Two thin shells, 0.4 mm each, meet edge to edge at the chord plane round a drone's wing tip. Their joint needs something behind it. Datum: aircraft centre line and tilt axis.

The tip begins at a 3 mm rib whose outer face is 908.1 mm out, and ends at 1,085 mm. Its leading edge lies 99 mm behind the axis at 905 out, 143 at 965, 243 at 1,025, 388 at 1,068 and 445 at 1,079. The trailing edge runs from 548 to 530 mm over the same length. Behind, the shells close to an edge 3.2 mm thick, so there is little height near the rim. In front they meet in a round nose, which has no height only at the rim itself.

A second rib, 990 mm out, spans most of the chord inside and carries the spar's end. The whole tip takes about 30 N at 4 g. Mass this far out should be small. We need 40 a year, for both hands.

The seam lies in one plane, so its backing can be a flat piece, and one cut serves both hands when turned over. I laser-cut it from 1.5 mm plywood.

It is a U with arms 8.5 mm wide that follow the leading and trailing edges. That leaves the middle open for the second rib, which stands between the arms. The arms' faces don't touch the shells. In front each shell meets only its half of the outer edge, 0.75 mm high, and curves away to about 10 mm from the face at the arm's inner side; behind, the gap is 0.5 to 1.5 mm. So a bead of thickened epoxy, about 3 mm wide, goes along the outer edge of both arms before each shell is laid on. At the outer end the arms join in a web about 21 mm wide, from 1,056 to 1,077.5 mm out. The last 7.5 mm of the tip has no wood behind its seam, which is some 100 mm of rim. Only two bare 0.4 mm edges would meet there, so that rim gets a 3 mm bead of the same epoxy inside the lower shell, standing proud of the seam so that the upper shell sinks into it. It is laid last, just before the upper shell goes on, and weighs under 1 g. The beads are glue, so the model leaves them out, both along the arms and round this rim.

In front the outer edge can't follow the shell's rim itself, since 1.5 mm of wood needs height. I set it back to where the lower shell is 1.1 mm deep, and then by the wall and a 0.1 mm bond line. The inner ends butt against the 3 mm rib and are glued there.

The model, in CadQuery:

```python
"""Tip former. Backs the seam round the tip, save at its last 7.5 mm, where a 3 mm bead of thickened epoxy does. Such beads also bond the arms to the shells; none is drawn.

X runs out from the centre line, Y aft from the tilt axis. Z = 0 is the lower face; the chord plane is at half the thickness, Z = 0.75.
"""

import math
import cadquery as cq

GLUE = 0.1  # bond line under formed skins
PLY, THIN_PLY = 3, 1.5
ROOT_X = 302
SWEEP, ROOT_LE = 27.6, -216
SEAM_X = 905
HINGE_Y = 462
HINGE_GAP = 3
SKIN_END = HINGE_Y - HINGE_GAP / 2
SKIN = 0.6
TIP_SKIN = 0.4
CLOSING = 5  # toward the hinge both faces are plane, and close at this angle
FOIL = dict(seam=18, hinge=5, nose=66)  # heights of the crest, and at the hinge; the turn at which the round nose ends
CREST_Y = 255
NOSE_R = 10 + SKIN  # as tight as the skin is rolled
TIP_ROWS = [  # x, leading edge, trailing edge, share of the seam's thickness
    (SEAM_X, 99, 548, 1), (935, 117, 547, 0.96), (965, 143, 546, 0.89), (995, 183, 545, 0.79), (1025, 243, 544, 0.65),
    (1050, 315, 542, 0.5), (1068, 388, 538, 0.35), (1079, 445, 530, 0.22), (1085, 482, 518, 0.1)]
TIP_X, TIP_EDGE = SEAM_X + 0.1, 1.6
FORMER_W = 9


def sin(a):
    return math.sin(math.radians(a))


def cos(a):
    return math.cos(math.radians(a))


def tan(a):
    return math.tan(math.radians(a))


def between(a, b, share):
    return tuple(p + (q - p) * share for p, q in zip(a, b))


def faired(rows, s):
    """The row at station s, on smooth curves through the given rows."""
    k = min(max(sum(r[0] <= s for r in rows) - 1, 0), len(rows) - 2)
    rate = lambda i: [(b - a) / (rows[i + 1][0] - rows[i][0]) for a, b in zip(rows[i], rows[i + 1])]
    slope = lambda i: [2 * p * q / (p + q) if p * q > 0 else 0 for p, q in zip(rate(max(i - 1, 0)), rate(min(i, len(rows) - 2)))]
    h = rows[k + 1][0] - rows[k][0]
    t = (s - rows[k][0]) / h
    return [(1 + 2 * t) * (1 - t) ** 2 * a + t * (1 - t) ** 2 * h * p + t * t * (3 - 2 * t) * b + t * t * (t - 1) * h * q
            for a, b, p, q in zip(rows[k], rows[k + 1], slope(k), slope(k + 1))]


def leading_edge(x):
    return ROOT_LE + (x - ROOT_X) * tan(SWEEP)


def flat_height(y):
    return FOIL["hinge"] + (HINGE_Y - y) * tan(CLOSING)


def foil(turn):
    """The point of the seam's section where the surface has turned so far from the leading edge: a round nose, a parabola to the crest, and one behind it."""
    crest, high, nose = CREST_Y, FOIL["seam"], FOIL["nose"]
    if turn > 90:
        drop, share = flat_height(crest) - high, tan(turn - 90) / tan(CLOSING)
        return crest + 2 * drop * share / tan(CLOSING), high - drop * share ** 2
    swept = NOSE_R / cos(SWEEP)
    centre, reach = leading_edge(SEAM_X) + swept, math.hypot(swept * cos(turn), NOSE_R * sin(turn))
    run, rise, slope = crest - centre, high - NOSE_R, tan(90 - max(turn, nose))
    knee = rise * tan(nose)
    t = (rise - slope * knee) / (rise + slope * (run - 2 * knee))
    return centre - swept ** 2 * cos(turn) / reach + 2 * t * (1 - t) * knee + t * t * run, NOSE_R ** 2 * sin(turn) / reach + rise * t * (2 - t)


FRONT_TURNS = [90 - math.degrees(math.atan((8 - k) / (8 + 4 * k) / tan(FOIL["nose"]))) for k in range(9)]
BOW_TURNS = [90 + CLOSING * k / 3 for k in range(4)]


def tip_line(x):
    _, nose, tail, share = faired(TIP_ROWS, x)
    seam = [foil(turn) for turn in (0, 35, *FRONT_TURNS, *BOW_TURNS[1:])]
    seam += [between(seam[-1], (SKIN_END, flat_height(SKIN_END)), t) for t in (0.33, 0.67, 1)]
    seam += [between(seam[-1], (TIP_ROWS[0][2], TIP_EDGE), t) for t in (0.35, 0.68, 1)]
    along = [(y - seam[0][0]) / (seam[-1][0] - seam[0][0]) for y, _ in seam]
    edge = [TIP_EDGE * min(u * 8, 1) for u in along]
    return [(nose + (tail - nose) * u, e + (z - e) * share) for u, e, (_, z) in zip(along, edge, seam)]


def curve(points):
    return cq.Edge.makeSpline([cq.Vector(*p) for p in points], parameters=list(range(len(points))))


def straight(a, b):
    return cq.Edge.makeLine(cq.Vector(*a), cq.Vector(*b))


def foil_points(x):
    edge = curve(tip_line(x))
    return [p.toTuple()[:2] for p in edge.positions([k / 400 for k in range(401)])]


TIP_STATIONS = [TIP_X + PLY + GLUE, 925, 945, 965, 984, 1002, 1018, 1032, 1045, 1056, 1065, 1072, 1077.5]
RIMS = [(x, foil_points(x)) for x in TIP_STATIONS]


def former_edge(inside):
    """x and y round a tip, so far inside its shells at the former's faces; it is the room that the former's corners have."""
    nose = [(x, next(y for y, z in points if z > THIN_PLY / 2 + 0.35) + inside * math.hypot(1, faired(TIP_ROWS, x + 0.5)[1] - faired(TIP_ROWS, x - 0.5)[1])) for x, points in RIMS]
    return nose, [(x, points[-1][0] - inside - 0.3) for x, points in RIMS]


(nose, tail), (inner_nose, inner_tail) = former_edge(TIP_SKIN + GLUE), (edge[:-3] for edge in former_edge(FORMER_W))
outline = cq.Wire.assembleEdges([
    curve(nose), straight(nose[-1], tail[-1]),
    curve(tail), straight(tail[0], inner_tail[0]),
    curve(inner_tail), straight(inner_tail[-1], inner_nose[-1]),
    curve(inner_nose), straight(inner_nose[0], nose[0]),
])

result = cq.Workplane("XY").add(outline).toPending().extrude(THIN_PLY)
```
